- At the back of a feed hopper the slat conveyor turns round its tail shaft. Feed must be kept off the shaft and led forward on to the floor pan.
- Heights from the barn floor, lengths from the hopper's front wall.
- Hopper: 951 mm wide inside, rear wall's inner face at 3,400 mm. Screw heads stand 4.4 mm in from each side wall at 3,380 mm, at heights 930 and 1,200; the part goes in past them from the rear.
- Pan ends at 3,150 mm. The slats' tops pass at height 856.
- Tail shaft at 3,235 mm, sliding back up to 65 mm; slats sweep 79 mm round it, at height 780.
- A rubber skirt hangs on the front, its back on the plane 3,050 mm, held by M6 screws at height 895, 140 and 420 mm either side of centre. They go in from the front.
- Upright plates support the part from below at the centre and 455 mm either side.
- Feed lies up to height 2,000, at about 4.4 kN/m³.
- Wet silage. 60 a year.

Feed has to slide, so I give it a 45° roof from the skirt up to the rear wall. One sheet with two bends does it: a 30 mm flange up the wall, the slope, and a 57 mm front apron for the skirt. The front stands at 3,050 mm, so it laps the pan by 100 mm, and only crumbs that slip through the gaps at the side walls fall behind it.

The apron ends at height 868, 12 mm above the slats; the rubber closes the rest. Four 9 mm holes take M6 rivet nuts, since nobody can reach behind with a spanner.

Halfway up, the feed above presses with about 4 kPa. Between supports 455 mm apart, 2 mm sheet sees 0.004 × 455² / 8 = 104 Nmm per mm of width, or 155 MPa. S235 holds that. At 1.5 mm it would be 276 MPa, and the roof would dent.

It is 940 mm wide, which leaves 5.5 mm at each wall, but only 1 mm beside the screw heads that it passes on its way in. So I measure between the heads before I weld it on, and trim its ends if the hopper came out narrow. I cut it by laser, fold it, weld it to the rear wall and paint it.

The part in FreeCAD (millimetres):

```python
"""Tail ledge. Roofs the tail shaft at 45 degrees, laps the pan by 100 and ends 12 above the slats. Heights are from the skirt's screws; the skirt lies on y = 0, and +Y points to the hopper's front."""

import math
import FreeCAD as App
import Part
from FreeCAD import Vector

bend_radius = {1: 1, 1.5: 1.5, 2: 2, 3: 4, 4: 5, 5: 6}  # inside, by sheet thickness
rivet_nut_sizes = {4: (6, 10, 5), 5: (7, 11, 5), 6: (9, 13, 6), 8: (11, 15, 6)}  # as set, by thread: hole, length, depth at which the thread starts
m6_hole = rivet_nut_sizes[6][0]
body_end = 3400
skin_t = 2
pan_end = 3150
ledge_y = pan_end - 100
ledge_rise = 30
ledge_drop = 27
ledge_half = 470
skirt_screw_xs = (-420, -140, 140, 420)
X, Y = Vector(1, 0, 0), Vector(0, 1, 0)


def outline(corners):
    """A closed face; each corner is a point and the radius that rounds it."""
    rounded = []
    for k, (p, radius) in enumerate(corners):
        if not radius:
            rounded.append((p,))
            continue
        u = (corners[k - 1][0] - p).normalize()
        v = (corners[(k + 1) % len(corners)][0] - p).normalize()
        half = u.getAngle(v) / 2
        start = p + u * (radius / math.tan(half))
        end = p + v * (radius / math.tan(half))
        middle = p + (u + v).normalize() * (radius / math.sin(half) - radius)
        rounded.append((start, middle, end))
    edges = []
    for k, spots in enumerate(rounded):
        edges.append(Part.LineSegment(rounded[k - 1][-1], spots[0]).toShape())
        if len(spots) == 3:
            edges.append(Part.Arc(*spots).toShape())
    return Part.Face(Part.Wire(edges))


def folded(a, b, t, line):
    """Bent sheet along X: line is one face, and the metal lies to its right."""
    points, r = [Vector(a, y, z) for y, z in line], bend_radius[t]
    ways = [(q - p).normalize() for p, q in zip(points, points[1:])]
    face, back = [], []
    for k, p in enumerate(points):
        before, after = ways[max(k - 1, 0)], ways[min(k, len(ways) - 1)]
        q = p + (before + after).cross(X) * (t / (1 + before.dot(after)))
        turn = before.cross(after).x
        radii = (0, 0) if abs(turn) < 1e-6 else (r, r + t) if turn > 0 else (r + t, r)
        face.append((p, radii[0]))
        back.append((q, radii[1]))
    return outline(face + back[::-1]).extrude(X * (b - a))


ledge_reach = body_end - ledge_y

run = ledge_reach - skin_t
part = folded(-ledge_half, ledge_half, skin_t, [(-run, ledge_rise + run + 30), (-run, ledge_rise + run), (0, ledge_rise), (0, -ledge_drop)])
part = part.cut([Part.makeCylinder(m6_hole / 2, skin_t, Vector(x, -skin_t, 0), Y) for x in skirt_screw_xs])

result = part
Part.show(result)
```
